- Core of the rotor in a four-pole induction motor, built into a machining spindle. 300 are needed a year.
- It turns at up to 11,900 rpm and gives 9.6 N m.
- Stator: bore 70 mm, 24 slots, from height 140 to 250 above the spindle's nose face. The rotor core fills the same heights.
- Rotor sleeve: magnetic steel, seat 50 across, with a 53 shoulder under the core at 140. It must take the torque without play.
- Cage: aluminium, cast through the core in a die. Its end rings lie on both faces, 54 inside and 67 outside, and its bars must run into them. No metal may escape to the rim.

The core has to lead the field, hold the cage's bars and run true in a narrow gap. It is a stack of interlocked 0.35 mm stampings.

Twenty-two slots take the bars. Against 24 stator slots their teeth never all line up, which would make the torque pulse. Each slot is 6 deep and 4.4 wide with round ends, centred on a 30.75 radius so that the bars meet the end rings. The slots are closed: a bridge of 0.9 mm outside them keeps the molten aluminium in. About 4.1 mm of iron stands between neighbouring slots at the narrowest point.

Only 2.8 mm of sheet is left inside the bars, so the steel sleeve beneath helps to carry the field.

The outside is 69.3, which leaves a gap of 0.35 to the stator. The bore is 49.96, a 0.04 shrink fit on the sleeve; 9.6 N m is only 9.6 / 0.025 = 384 N there. Bore and outside are ground after the cage has been cast, so casting can't spoil them.

The part in CadQuery (millimetres):

```python
"""Rotor core."""

import cadquery as cq

CORE_Z = 140
CORE_TOP = 250
ROTOR_D = 69.3
ROTOR_SHRINK = 0.04
BARS = 22
BAR = (6, 4.4)
BAR_R = 30.75
ROTOR_BORE = 50
stock = 0

core = (
    cq.Workplane("XY", origin=(0, 0, CORE_Z))
    .circle(ROTOR_D / 2 + stock)
    .circle((ROTOR_BORE - ROTOR_SHRINK) / 2 - stock)
    .polarArray(BAR_R, 0, 360, BARS)
    .slot2D(*BAR)
    .extrude(CORE_TOP - CORE_Z)
)

result = core
```
